This part ends the robot arm and carries whatever tool the college fits. Datum: the seam with the last wrist joint.

- Wrist side: pilot Ø71.52 × 1.5, eight M3 screws on Ø63 from 22.5°, gripping 5.9 mm, and a 2 mm guide pin at 0° on the same circle. The joint's axle and bush stand 8.3 mm into the part.
- Tool side, at 34.65 mm: ISO 9409-1-50-4-M6, with its 6 mm pin at 0°.
- Inside: a circuit board Ø53, its far face at 21.5 mm, on three M3 × 6 screws on Ø45 at 90, 180 and 270°. A cable tie loops through it, within 16 mm of the axis, and needs 3 mm beyond.
- Side, at 0° and 13 mm: an M8 × 1 panel connector with 6 mm of thread and a 10 mm sealing ring.

The wrist's brakes can load it with 50 N m. The joint is twisted together over its screw heads, and against twisting back only friction holds it, on bare and degreased faces. Splash must not get in, even with no tool fitted. The wrist is 75 mm across.

Both faces are round and need close fits to each other, so the part is turned from 6061-T6 bar, drilled from both ends and anodised. The floor of the wrist-side recess is masked and stays bare, because the joint holds there by friction: at 1.7 kN a screw and a friction of 0.15, the eight M3 hold 64 N m against the brakes' 50.

From the wrist side, a 55 mm room 21.5 mm deep takes axle, wires and board. The board rests on the ledge at its bottom. A well 38 mm across goes 3.5 mm deeper, for the cable tie.

On the tool side stand the 63 mm spigot and the 31.5 mm recess, both 6.5 mm long. Between recess and well, 3.15 mm of metal remains. The M6 threads are 8.5 mm deep, and their drill points stop about 1.5 mm short of the board's ledge. No hole in the tool face leads inside, so it stays tight without a tool.

The connector's seal needs a flat seat. One is milled across the side 35 mm from the axis, 12 mm wide between two bevels, and leaves 7.5 mm of wall for the M8 thread.

The model, in FreeCAD:

```python
"""Tool flange. z = 0 is the seam with the wrist; the part runs toward -Z, with the tool face at z = -34.65."""

import math
import FreeCAD as App
import Part
from FreeCAD import Vector

TOOL_REACH = 82.3  # from axis 5 to the tool face
PITCH = {2: 0.4, 3: 0.5, 4: 0.7, 5: 0.8, 6: 1}
LEAD, EDGE = 0.5, 0.3  # lead-in chamfer, broken edge
LAND_H = 0.6


def flange(**sizes):
    """Sizes of a twist-in connection: hexagon screws in keyholes, which an open-ended spanner 4 thick reaches through a gap round the flange's waist."""
    s = dict(sizes)
    s["land"] = s["rim_t"] + LAND_H
    s["flange_t"] = s["pilot_h"] + s["land"]
    s["link_grip"] = s["link_screw"] - s["washer_t"] - s["flange_t"]
    return s


def module(**sizes):
    """Sizes of a joint module. Z is its axis, with the output toward -Z and the cap toward +Z; the side port looks along +X."""
    s = flange(**sizes)
    s["r"] = s["d"] / 2
    return s


M3_LINK = dict(m=3, washer_t=0.5)
SMALL = module(
    d=75, out=47.65, rim_t=1.5,
    # the connection between modules: eight M3 in twist-in slots
    **M3_LINK, links=8, link_circle=63, link_screw=10, pilot_d=71.6, pilot_h=1.5, guide_d=2, guide_l=6)
TOOL_H = TOOL_REACH - SMALL["out"]
TOOL_CIRCLE, TOOL_M, TOOL_THREAD, TOOL_MOUTH, TOOL_PIN = 50, 6, 8.5, 6.8, 6
TOOL_SPIGOT, TOOL_RECESS, TOOL_STEP = 63, 31.5, 6.5
TOOL_ROOM, TOOL_LEDGE, TOOL_WELL, TOOL_FLOOR = 55, 21.5, 38, 25
TOOL_BOARD_CIRCLE = 45
TOOL_BOARD_SCREWS = (90, 180, 270)
TOOL_BOARD_THREAD = 6.5
SOCKET_Z = 13
SOCKET_FLAT = 35
SOCKET_FLAT_W = 12
SOCKET_BEVEL = 3
SOCKET_D = 8


def polar(r, angle, z=0):
    return Vector(r * math.cos(math.radians(angle)), r * math.sin(math.radians(angle)), z)


def half_section(*points):
    """The section of a round piece, from (radius, z) corners; a third number chamfers that corner."""
    corners = []
    for before, here, after in zip(points[-1:] + points[:-1], points, points[1:] + points[:1]):
        at = Vector(here[0], 0, here[1])
        if len(here) > 2:
            for other in (before, after):
                corners.append(at + (Vector(other[0], 0, other[1]) - at).normalize() * here[2])
        else:
            corners.append(at)
    return Part.Face(Part.makePolygon(corners + corners[:1]))


def turned(*points):
    return half_section(*points).revolve(Vector(0, 0, 0), Vector(0, 0, 1), 360)


def drill_depth(m, thread):
    return thread + 1.6 * PITCH[m]


def thread_for(m, grip):
    return grip + 1.6 * PITCH[m]


def tapped(m, thread):
    """A tapped hole from z = 0 down, with its core hole and drill point."""
    core, deep = (m - PITCH[m]) / 2, drill_depth(m, thread)
    return turned((0, 0), (m / 2, 0), (m / 2, -thread), (core, -thread), (core, -deep), (0, -deep - 0.6 * core))


def reamed(d, depth):
    """A blind reamed hole from z = 0 down, with its pilot hole."""
    r = d / 2
    return turned((0, 0), (r + EDGE, 0), (r, -EDGE), (r, -depth), (r - 0.1, -depth), (r - 0.1, -depth - 1), (0, -depth - 1 - 0.6 * (r - 0.1)))


def link_angles(s):
    return [(k + 0.5) * 360 / s["links"] for k in range(s["links"])]


def guide_depth(s):
    return s["guide_l"] - s["flange_t"] + 1


def socket_cuts(s):
    """What is machined into a mouth that takes a twist-in flange: pilot recess, threads and the guide pin's hole."""
    pilot_r, pilot_h, link_r = s["pilot_d"] / 2, s["pilot_h"], s["link_circle"] / 2
    cuts = [turned((0, 0), (pilot_r + EDGE, 0), (pilot_r, -EDGE), (pilot_r, -pilot_h), (0, -pilot_h))]
    for a in link_angles(s):
        cuts.append(tapped(s["m"], thread_for(s["m"], s["link_grip"])).translated(polar(link_r, a, -pilot_h)))
    cuts.append(reamed(s["guide_d"], guide_depth(s)).translated(Vector(link_r, 0, -pilot_h)))
    return cuts


r, step = SMALL["r"], TOOL_STEP - TOOL_H
piece = turned((0, -TOOL_FLOOR), (TOOL_WELL / 2, -TOOL_FLOOR), (TOOL_WELL / 2, -TOOL_LEDGE), (TOOL_ROOM / 2, -TOOL_LEDGE), (TOOL_ROOM / 2, 0), (r, 0, EDGE),
               (r, step, 2), (TOOL_SPIGOT / 2, step), (TOOL_SPIGOT / 2, -TOOL_H, LEAD), (TOOL_RECESS / 2, -TOOL_H, LEAD), (TOOL_RECESS / 2, step),
               (0, step))
piece = piece.cut(socket_cuts(SMALL))

tool_face = App.Placement(Vector(0, 0, -TOOL_H), App.Rotation(Vector(1, 0, 0), 180)).toMatrix()
for a in (45, 135, 225, 315):
    at = polar(TOOL_CIRCLE / 2, a)
    piece = piece.cut(tapped(TOOL_M, TOOL_THREAD).translated(at).transformed(tool_face))
    mouth = turned((0, 0), (TOOL_MOUTH / 2, 0), (0, -TOOL_MOUTH / 2))
    piece = piece.cut(mouth.translated(at).transformed(tool_face))
piece = piece.cut(reamed(TOOL_PIN, TOOL_STEP).translated(Vector(TOOL_CIRCLE / 2, 0, 0)).transformed(tool_face))

for a in TOOL_BOARD_SCREWS:
    piece = piece.cut(tapped(3, TOOL_BOARD_THREAD).translated(polar(TOOL_BOARD_CIRCLE / 2, a, -TOOL_LEDGE)))

# the tool connector's flat, between two bevels
inner, outer = SOCKET_FLAT_W / 2, SOCKET_FLAT_W / 2 + SOCKET_BEVEL
flat = Part.Face(Part.makePolygon([
    Vector(SOCKET_FLAT, -r / 2, -SOCKET_Z - inner),
    Vector(SOCKET_FLAT + SOCKET_BEVEL, -r / 2, -SOCKET_Z - outer),
    Vector(SOCKET_FLAT + SOCKET_BEVEL, -r / 2, -SOCKET_Z + outer),
    Vector(SOCKET_FLAT, -r / 2, -SOCKET_Z + inner),
    Vector(SOCKET_FLAT, -r / 2, -SOCKET_Z - inner),
]))
piece = piece.cut(flat.extrude(Vector(0, r, 0)))
piece = piece.cut(Part.makeCylinder(SOCKET_D / 2, 10, Vector(SOCKET_FLAT, 0, -SOCKET_Z), Vector(-1, 0, 0)))

result = piece.removeSplitter()
Part.show(result)
```
